Around the base of a stone-carving robot, a guard keeps slurry off the end stop of the first axis. It must come off with the arm in place, so it is made in two halves. Heights are from the base's mounting face, radii from the axis.

- It stands on a flat ledge at height 90, which has eight M6 threads on an 874 mm circle.
- Inside, the stop's parts reach a radius of 394 mm, up to a height of 276.
- Above it turns a dish of 385 mm radius. The dish's drip edge, from radius 367 outward, hangs down to 325. Nothing may touch it, also when a half is drawn out sideways.
- Drips from that edge must not run inward.
- A rubber H-strip for 3 mm edges, 204 mm long, closes each seam in the wall.
- Splashing water and stone chips; no load.
- 600 halves a year.

This is a large, unloaded skin, so a 3 mm wall of ABS is enough, and it doesn't rust. A forming tool costs far less than an injection mould of this size. One sheet is formed into a whole ring, which is then trimmed into both halves, so they always match. Forming spreads the sheet over about 1.8 times its area, and 3 mm sheet would end at a mean 1.7 mm, too thin for the seam strip. So it starts as 6 mm sheet, which leaves 3.3 mm on average, and is stretched evenly with air before it is drawn onto the tool.

The wall leans from 420 mm inside radius at the ledge to 394 at the top. That is nearly 7° of draft, and still clears the stop's parts by about 4 mm at their top. The roof lies at 314, which is 11 mm under the drip edge.

At the roof's 720 mm opening the sheet turns up into a collar 7 mm high. It stands just inside the drip edge and turns water back. Its top, at 321, passes 4 mm under the dish, so a half slides out sideways. Four screws hold each half by its rim. Trimming leaves 3 mm between the halves for the web of the seam strip.

At 204 mm that strip ends below the roof. Across roof and collar each seam would stay open by 3 mm, right under the drip edge, and let drips in. So the strip's designer is asked for 253 mm of the same profile, which runs on over the roof and up the collar, and ends flush with the collar's top. Only the flange on the inside of each bend is notched; the web and the other flange stay whole, and close the gap there too. The flanges are 2 mm thick, so on the roof the strip still lies 9 mm under the drip edge. The guard isn't to be made before that longer strip is settled: with 204 mm, drips still get in. The model below shows only the formed half, without any seam strip.

The part in build123d (millimetres):

```python
"""Shroud. One half, trimmed at its collar, its rim and its seams."""

import math
from typing import NamedTuple
from build123d import *

STOCK = 4  # machining stock on castings
PITCH = {3: 0.5, 4: 0.7, 5: 0.8, 6: 1, 8: 1.25, 10: 1.5, 12: 1.75, 16: 2, 20: 2.5, 24: 3}  # ISO 261
CLEAR = {4: 4.5, 5: 5.5, 6: 6.6, 8: 9, 10: 11, 12: 13.5, 16: 17.5, 20: 22, 24: 26}  # ISO 273
HEAD = {3: (5.5, 2.5), 4: (7, 3), 5: (8.5, 4), 6: (10, 5), 8: (13, 6), 10: (16, 8), 12: (18, 10), 16: (24, 14), 20: (30, 17)}  # ISO 4762: head, key
WASHERS = {6: (6.4, 12, 1.6), 8: (8.4, 16, 1.6), 10: (10.5, 20, 2)}  # ISO 7089: bore, outside, thickness
POINT = math.tan(math.radians(31))  # a 118 degree drill point, per mm of radius


def up(z, x=0, y=0):
    return Plane((x, y, z), (1, 0, 0), (0, 0, 1))


def shifted(plane, x, y):
    return Plane(plane.from_local_coords((x, y)), plane.x_dir, plane.z_dir)


def polar(radius, angle):
    return radius * math.cos(math.radians(angle)), radius * math.sin(math.radians(angle))


def ring(count, circle):
    """Evenly spaced spots, half a step off the x axis."""
    return [polar(circle / 2, (k + 0.5) * 360 / count) for k in range(count)]


class Seat(NamedTuple):
    """A round machined face, recess or bore, from its floor up to depth. core: the hole that is there before; lead: the chamfer of a fit."""
    floor: Plane
    d: float
    depth: float = STOCK + 1
    core: float = 0
    lead: float = 0

    def solids(self):
        r, lead, inner = self.d / 2, self.lead, max(self.core / 2 - 3, 0)
        return [turned([(inner, 0), (r, 0), (r, self.depth - lead), *([(r + lead, self.depth)] if lead else []), (inner, self.depth)], self.floor)]


class Pocket(NamedTuple):
    """A milled keyway or window with round corners; without a radius, a pad that is faced all over."""
    floor: Plane
    length: float
    width: float
    depth: float = STOCK + 1
    radius: float = 0

    def solids(self):
        with BuildSketch(self.floor) as outline:
            if self.radius == self.width / 2:
                SlotOverall(self.length, self.width)
            elif self.radius:
                RectangleRounded(self.length, self.width, self.radius)
            else:
                Rectangle(self.length, self.width)
        return [Solid.extrude(outline.sketch.face(), self.floor.z_dir * self.depth)]


class Holes(NamedTuple):
    """Holes that are drilled, tapped, reamed or spot-faced to depth. sunk: diameter and depth of a counterbore; lead: of a countersink; fine: the pitch of a fine thread."""
    mouth: Plane
    spots: list
    d: float
    depth: float
    kind: str = "drill"
    sunk: tuple = ()
    lead: float = 0
    fine: float = 0

    def pitch(self):
        return self.fine or PITCH[self.d]

    def drill(self):
        """Diameter and depth of the drill that goes first."""
        if self.kind == "tap":
            return round(self.d - self.pitch(), 2), self.depth + 2 * self.pitch()
        return {"drill": (self.d, self.depth), "spot": (self.d, self.depth), "ream": (self.d - 0.3, self.depth)}[self.kind]

    def solids(self):
        (first, deep), r = self.drill(), self.d / 2
        mouth = [(self.sunk[0] / 2, 0), (self.sunk[0] / 2, -self.sunk[1]), (r, -self.sunk[1])] if self.sunk else [(r + self.lead, 0), *[(r, -self.lead)] * bool(self.lead)]
        below = [(first / 2, -self.depth), (first / 2, -deep)] if deep > self.depth else [(first / 2, -deep)] * (first < self.d)
        hole = turned([(0, 0), *mouth, (r, -self.depth), *below, (0, -deep - POINT * first / 2 * (self.kind != "spot"))])
        return [hole.moved(shifted(self.mouth, *spot).location) for spot in self.spots]

    def threads(self):
        ends = lambda spot, z: list(self.mouth.from_local_coords((*spot, z)))
        return [{"male": False, "d": self.d, "pitch": self.pitch(), "from": ends(s, 0), "to": ends(s, -self.depth)} for s in self.spots]


class Bolting(NamedTuple):
    """Socket screws across a parting face whose z points to the heads. grip: from there to the heads or their washers; sunk: depth of their counterbores."""
    face: Plane
    spots: list
    m: int
    length: float
    grip: float
    sunk: float = 0
    washers: bool = False

    def under_head(self):
        return self.grip + (WASHERS[self.m][2] if self.washers else 0)

    def clear(self):
        wide = WASHERS[self.m][1] + 1 if self.washers else HEAD[self.m][0] + 1.5
        return Holes(self.face.offset(self.grip + self.sunk), self.spots, CLEAR[self.m], self.grip + self.sunk + 0.5, "drill", (wide, self.sunk) if self.sunk else ())

    def tapped(self, through=0):
        return Holes(self.face, self.spots, self.m, (through or math.ceil(self.length - self.under_head())) + 2 * PITCH[self.m], "tap")


LEDGE = 90
SHROUD_T, SHROUD_TOP, SHROUD_R, SHROUD_HOLE, SHROUD_RIM = 3, 314, (394, 420), 720, 450
SHROUD_COLLAR = 7
SEAM_GAP = 3  # for the web of the seam strip, which is to run up the wall, over the roof and up the collar
SHROUD_SCREWS = Bolting(up(LEDGE), ring(8, 874), 6, 16, SHROUD_T, washers=True)


def turned(points, at=Plane.XY, radius=0, only=None):
    """A solid of revolution about the z of a plane, from its (r, z) outline, with its corners rounded: all, or only these."""
    with BuildPart() as piece:
        with BuildSketch(Plane(at.origin, seam := at.x_dir * -0.6 + at.y_dir * 0.8, seam.cross(at.z_dir))):
            Polygon(*points, align=None)
            if radius:
                fillet([v for v in vertices() if v.X > 1 and (only is None or any(math.dist((v.X, v.Y), p) < 0.01 for p in only))], radius)
        revolve(axis=Axis(at.origin, at.z_dir))
    return piece.part.solid()


def machined(blank, *features):
    """The blank less its machined features."""
    with BuildPart() as piece:
        add(blank)
        for kinds in (Seat, Pocket, Holes):
            if cuts := [solid for feature in features if isinstance(feature, kinds) for solid in feature.solids()]:
                add(cuts, mode=Mode.SUBTRACT)
    return piece.part


def shroud_inside():
    """The shroud's inside as (r, z), as it is formed: from above its collar to below its rim."""
    lip = SHROUD_TOP - SHROUD_T
    with BuildLine() as inside:
        FilletPolyline((SHROUD_HOLE / 2 - 2, lip + 20), (SHROUD_HOLE / 2, lip), (SHROUD_R[0], lip), (SHROUD_R[1], LEDGE), (SHROUD_RIM, LEDGE), (SHROUD_RIM + 1, LEDGE - 12), radius=6)
    return inside.wire()


SHROUD_HOLES = SHROUD_SCREWS._replace(spots=[(x, y) for x, y in SHROUD_SCREWS.spots if y > 0]).clear()

with BuildPart() as shroud:
    with BuildSketch(Plane.XZ):
        with BuildLine():
            add(shroud_inside())
            offset(amount=SHROUD_T, side=Side.LEFT)
        make_face()
    revolve(axis=Axis.Z, revolution_arc=180)
    with Locations((0, SEAM_GAP / 2, LEDGE)):
        Box(3 * SHROUD_RIM, 2 * SHROUD_RIM, SHROUD_TOP + SHROUD_COLLAR - LEDGE, align=(Align.CENTER, Align.MIN, Align.MIN), mode=Mode.INTERSECT)

result = machined(shroud.part, SHROUD_HOLES)
```
